A driverless lift cart has an open well, and along the foot of each side wall runs a member that stiffens it and carries cables from end to end.

- It fits between two bulkheads 1,400 mm apart, and is welded to them, to the floor plate and to the side wall. Both bulkheads are cut away across its bore.
- A lift roller runs beside it on the floor with up to 8.5 kN. The roller's axle leaves 58 mm free from the wall.
- A guard plate over the roller is screwed on top with M6 screws, 922, 1,032, 1,192 and 1,302 mm from the front bulkhead. Its underside must lie 80 mm above the floor.
- Two 12 mm power cables, one of 7 mm and two of 5 mm must pass along it, protected from the roller.
- Dry factory hall; 90 a year.

The member must be stiff, closed round the cables and exactly 80 mm high, so a rectangular tube does all three jobs. I take S355 box section, 50 x 80 x 6 mm, sawn to 1,400. It leaves 8 mm to the axle's end.

Even without help from floor and wall, 8.5 kN at mid-span gives 8,500 x 1,400 / 4 = 3.0 kN m. Over a section modulus of about 26,000 mm³ that is 114 MPa.

The inside is 38 x 68 mm, so the cables fill little of it and can be drawn through after painting. The 6 mm wall takes the M6 threads directly, one diameter deep, so no nut has to be reached inside the tube. The four holes lie on the centreline of the top, clear of the rounded corners. Sawing, drilling, tapping and deburring are all it needs; a burr left at an end or under a hole would cut the cables.

The part in build123d (millimetres):

```python
"""Box beam. Stiffens the well and is its cable duct.

x runs rearward from the cart's middle, so the front bulkhead is at x = -600. The floor plate is at z = -40.
"""

from build123d import *

WELL_MID, WELL_LENGTH = 100, 1400
WELL_X0, WELL_X1 = WELL_MID - WELL_LENGTH / 2, WELL_MID + WELL_LENGTH / 2
BOX_W, BOX_H, BOX_WALL, BOX_R = 50, 80, 6, 9  # the tube's section, with its outer corner radius
TRACK_X = 512
KEEPER_SCREWS = (-190, -80, 80, 190)
UNDER_TOP = (Align.CENTER, Align.CENTER, Align.MAX)
KEEPER_TAPS = [TRACK_X + x for x in KEEPER_SCREWS]


def drilled(places, diameter, depth):
    """Holes that go into the piece against each place's z."""
    with Locations(*places):
        Cylinder(diameter / 2, depth, align=UNDER_TOP, mode=Mode.SUBTRACT)


def box_section(width, height, wall, radius, plane=Plane.XY):
    with BuildSketch(plane) as section:
        RectangleRounded(width, height, radius)
        RectangleRounded(width - 2 * wall, height - 2 * wall, radius - wall, mode=Mode.SUBTRACT)
    return section.sketch


x0 = WELL_X0
x1 = WELL_X1
taps = KEEPER_TAPS

with BuildPart() as tube:
    extrude(box_section(BOX_W, BOX_H, BOX_WALL, BOX_R, Plane.YZ.offset(x0)), x1 - x0)
    drilled([(x, 0, BOX_H / 2) for x in taps], 6, BOX_WALL)

result = tube.part
```
